Job: carry the rear ends of two bearers on which a 70 kg laser source sits, in the rear bay of a sheet cutter's bed.

Take the bed's centreline and the underside of its side beams as datum. The side beams are steel box sections with inner faces at 630 and outer faces at 880 on both sides. The bearers are 40 wide, run lengthwise, and have their undersides flush with those of the side beams, centred 112 and 512 left of the centreline. Their front ends are held elsewhere. With a fitter leaning his weight on the source, each bearer presses down with 650 N. The space below is free. The bed is steel, welded and painted. We build 200 a year.

Since all four undersides are flush, one straight bar below them touches everything and needs no notches. I use S235 rectangular tube, 40 x 60 x 4, standing on edge: upright it is 1.9 times as stiff as the same tube laid flat.

The free span is 1260 between the side beams. The right-hand support carries 650 × (118 + 518)/1260 = 328 N, so the moment under the inner bearer is 328 × 742 = 243 Nm. Over a section modulus of 10.7 cm³, with the rounded corners taken off, that gives 23 N/mm², far below yield.

The length is 1400, which puts 70 under each side beam for the weld. It is a plain saw cut at both ends. The ends stay open, so the tube needs no vent.

The part in CadQuery (millimetres):

```python
"""Source tie. Lies under both side beams, and carries the rear ends of the source's bearers.
The origin is the middle of the tube: on the bed's centreline, 30 below the underside of the side beams."""

import cadquery as cq

LIGHT_WALL = 4
SOURCE_TIE_W = 40
SOURCE_TIE_H = 60
SOURCE_TIE_L = 1400


def box_tube(w, h, wall, length):
    outer = cq.Workplane("XY").box(length, w, h).edges("|X").fillet(1.5 * wall)
    inner = cq.Workplane("XY").box(length, w - 2 * wall, h - 2 * wall).edges("|X").fillet(wall / 2)
    return outer.cut(inner)


tie = box_tube(SOURCE_TIE_W, SOURCE_TIE_H, LIGHT_WALL, SOURCE_TIE_L)

result = tie
```
